Racks of 600 kg rest on this plate, which a slewing ring turns on top of a warehouse robot. The ring's outer part, 342 mm across, has eight M8 threads on a 324 mm circle. Its inner part is held by eight M8 screws with 13 mm heads on a 212 mm circle, set 22.5 degrees from the others. These must come out with the plate in place. A camera on the axis needs a clear view 100 mm wide, and the ring's teeth, 179 mm out, need greasing from above. The load's centre may lie 120 mm off the axis. If a rack touches only at two opposite ends, 3.8 kN bears on one of them. The plate must turn freely within a circle of 930 mm and pass between legs 760 mm apart. 400 a year are wanted.

A flat plate with holes is quickest by laser, so I cut it from 10 mm 6061-T6, countersink it and powder coat it.

It is 852 mm long and 550 wide. The ends are arcs about the axis, so nothing sticks out as it turns, and the corners have R 30. Eight countersunk M8 screws on the 324 circle leave the top flush for the rack. Eight 16 mm holes on the 212 circle let the inner screws and their heads come out. A 110 mm hole serves the camera, and a 5 mm hole lies over the teeth for grease.

The worst case is 3.8 kN at an end, 255 mm beyond the ring: 969 N m, or 106 MPa if the full width shared it. But the ring holds only the middle 342 mm: were that strip alone to carry it, it would see 170 MPa, still under the 276 at which 6061-T6 yields. The end then dips by 7 to 11 mm and springs back. A flat rack base bears over the ring as well and bends it far less.

The model, in CadQuery:

```python
"""Top plate."""

import cadquery as cq

PLATE_L = 852
PLATE_W = 550
PLATE_CORNER_R = 30
PLATE_T = 10
CAMERA_HOLE = 110
KEY_HOLE = 16  # one over each screw of the ring's inner part: plate and ring come off as one
GREASE_AT, GREASE_D = (166, -66), 5
INNER_PCD = 212
OUTER_PCD = 324
CLEAR = {3: 3.4, 4: 4.5, 5: 5.5, 6: 6.6, 8: 9, 10: 11}


def sunk_d(size):
    return round(2.24 * size + 0.4, 2)


def sunk(plate, size):
    """Clearance hole and countersink for ISO 10642, with the head 0.2 under the face."""
    return plate.cskHole(CLEAR[size], sunk_d(size), 90)


plate = (
    cq.Workplane("XY")
    .circle(PLATE_L / 2)
    .extrude(PLATE_T)
    .intersect(cq.Workplane("XY").box(PLATE_W, PLATE_L + 1, 3 * PLATE_T))
    .edges("|Z")
    .fillet(PLATE_CORNER_R)
    .faces(">Z")
    .workplane(origin=(0, 0, PLATE_T))
    .hole(CAMERA_HOLE)
    .polarArray(INNER_PCD / 2, 22.5, 360, 8)
    .hole(KEY_HOLE)
    .pushPoints([GREASE_AT])
    .hole(GREASE_D)
)

result = sunk(plate.polarArray(OUTER_PCD / 2, 0, 360, 8), 8)
```
